- Where it works: round an M5 bolt that holds two clear plastic side plates on an arm tube, one on each face.
- Job: take the bolt's clamping force, so that neither the plates nor the hollow tube is crushed.
- Stack from the first plate's outer face (datum): plate 0 to 3 mm, tube 3 to 28 mm with 1.5 mm walls, plate 28 to 31 mm.
- A 15 mm washer with a 5.3 mm hole lies on each end and must still keep the plates on.
- Holes through plates and tube will be drilled to suit the sleeve.
- Bolt tightened to 4 N m, about 4 kN.
- Quantity: eight a year.

To keep the clamping force off the plates, the sleeve must pass through them as well as the tube, and meet both washers. Its length is therefore the full stack, 31 mm.

It is a plain piece of 6061-T6 round tube, sawn and tumbled. A burr would hold a washer off the end, so the tumbling matters here.

With 9 mm outside and a 6.4 mm bore the section is 31.4 mm². At 4 kN it carries 127 MPa, about half of what the alloy stands. The M5 bolt passes with 0.7 mm a side.

The 15 mm washers reach 3 mm past the sleeve all round. That rim holds the plates in place without pressing hard on them.

CAD program (CadQuery, mm):

```python
"""Clear sleeve. Passes the tube and both clear plates, so that the bolt's force stays off them."""

import cadquery as cq

SHEET = 3  # thickness of each clear plate
CRUSH_D = 9
CRUSH_BORE = 6.4
FORE_W = 25

outside = CRUSH_D
bore = CRUSH_BORE
length = FORE_W + 2 * SHEET

result = cq.Workplane("XY").circle(outside / 2).circle(bore / 2).extrude(length)
```
